Wanted: the hoop that carries the lower hem of a robot's fabric cover and turns with the robot.

Datum: the vertical axis and the hoop's lower edge.
- The hem fits over a radius of 864. A band clamp 9 wide holds it, from 6 to 15 up.
- Eight plastic sliders, evenly spaced, lie against the inside from 6 up. Each is held by an M5 x 45 screw that passes through 40 of slider at 12 up. Their inner ends hook under a fixed track at a radius of about 830, with 1 of radial play, and so hold the hoop down.
- A lip seal rubs on the inside at about 5 up, at a radius of 859.
- A 16 mm drive pin is welded to the inside, from 10 up.
- Air in the cover lifts the hoop with 1.2 kN, shared by the sliders.
- Whey, foam and rinsing water. 200 a year.

A hoop 1.7 m across would waste nearly a whole sheet if cut from plate. I roll it from flat bar, butt-weld it and true it.

The bar is 304, 18 x 5. The height of 18 gives the band clamp a full seat with 3 to spare above, and leaves 3.5 of metal over the M5 threads. The 5 mm wall puts the inner face at 859 for the seal, and gives the slider screws six turns of thread. The eight holes are tapped straight through in a jig after rolling, so they keep their even spacing.

Between sliders the hoop spans 677 mm under 0.22 N/mm. The bending moment is greatest at the sliders, about 0.22 x 677² / 12 = 8.4 N m. The hooks hold 34 inside the hem, so the lift also rolls the hoop, which adds 1200 x 34 / 2π = 6.5 N m. The M5 hole lies at the same place, and cuts the section from 5 x 18² / 6 = 270 mm³ to about 203. There 14.9 N m makes 73 MPa, before the shear that the twist adds. 304 yields at about 200.

The model, in build123d:

```python
"""Turning ring."""

from build123d import *

RING_R = 864
RING_H = 18
RING_T = 5
SLIDERS = 8
SLIDER_Z = 12
SLIDER_SCREW = (5, 45)
HANGING = (Align.CENTER, Align.CENTER, Align.MAX)


def facing(way, x=0, y=0, z=0):
    normal = Vector(*(way[1] == axis for axis in "xyz")) * (1 if way[0] == "+" else -1)
    return Plane((x, y, z), (0, 1, 0) if way[1] == "x" else (1, 0, 0), normal)


def rod(face, d, depth, mode=Mode.ADD):
    with Locations(face):
        Cylinder(d / 2, depth, align=HANGING, mode=mode)


SLIDER_FACES = [Rot(0, 0, (k + 0.25) * 360 / SLIDERS) * Location(facing("+x", RING_R, 0, SLIDER_Z)) for k in range(SLIDERS)]


def hoop(radius, thickness, height):
    rod(facing("-z"), 2 * radius, height)
    rod(facing("-z"), 2 * (radius - thickness), height, Mode.SUBTRACT)


with BuildPart() as part:
    hoop(RING_R, RING_T, RING_H)
    for face in SLIDER_FACES:
        rod(face * Pos(0, 0, 1), SLIDER_SCREW[0], RING_T + 2, Mode.SUBTRACT)

result = part.part
```
